- Sleeve on the lower end of a pump shaft. It carries a priming screw and passes the shaft nut's clamping force to the impeller.
- Datum: its lower end, which rests on a 16 mm washer under an M8 nut.
- Upper end: the impeller's back plate, at 60 mm.
- Shaft: 12 mm in diameter from 5 mm above the datum upward.
- Clamping: the nut is tightened to 5 N m, about 3,100 N.
- A 1 mm sheet flight, 35.5 mm outside, is welded round it and turns in a 37 mm throat that passes 130 L/min. The hub should block little of it.
- Immersed in coolant, 0 to 80 °C.
- 10,000 a year.

A plain sleeve is enough, parted from 304 stainless tube and faced to 60 mm. Both end faces must be square, because they lie in the clamped column on the shaft.

The outside stays at the tube's 15.875 mm, so it needs no turning and matches the 16 mm washer. It takes up 198 of the throat's 1,075 mm². The flow then runs at about 2.5 m/s.

The bore is 12.2 mm, an easy slide over the 12 mm shaft. That leaves a wall of 1.8 mm and a section of 81 mm², so the nut's 3,100 N presses it with 38 MPa. Friction at the clamped ends turns it with the shaft, so it needs no key.

The part in CadQuery (millimetres):

```python
"""Inducer hub."""

import cadquery as cq

STAGE = 40.5
INLET_H = 54
SEAMS = [INLET_H + k * STAGE for k in range(4)]
SHROUD_Z = 15
VANE_H = 7
BAR_D = 15.875
SLEEVE_BORE = 12.2
BACK_Z = SHROUD_Z + VANE_H
HUB_Z = 16
HUB_H = SEAMS[0] + BACK_Z - HUB_Z
outside = BAR_D
bore = SLEEVE_BORE
height = HUB_H

body = cq.Workplane("XY").circle(outside / 2).circle(bore / 2).extrude(height)

result = body
```
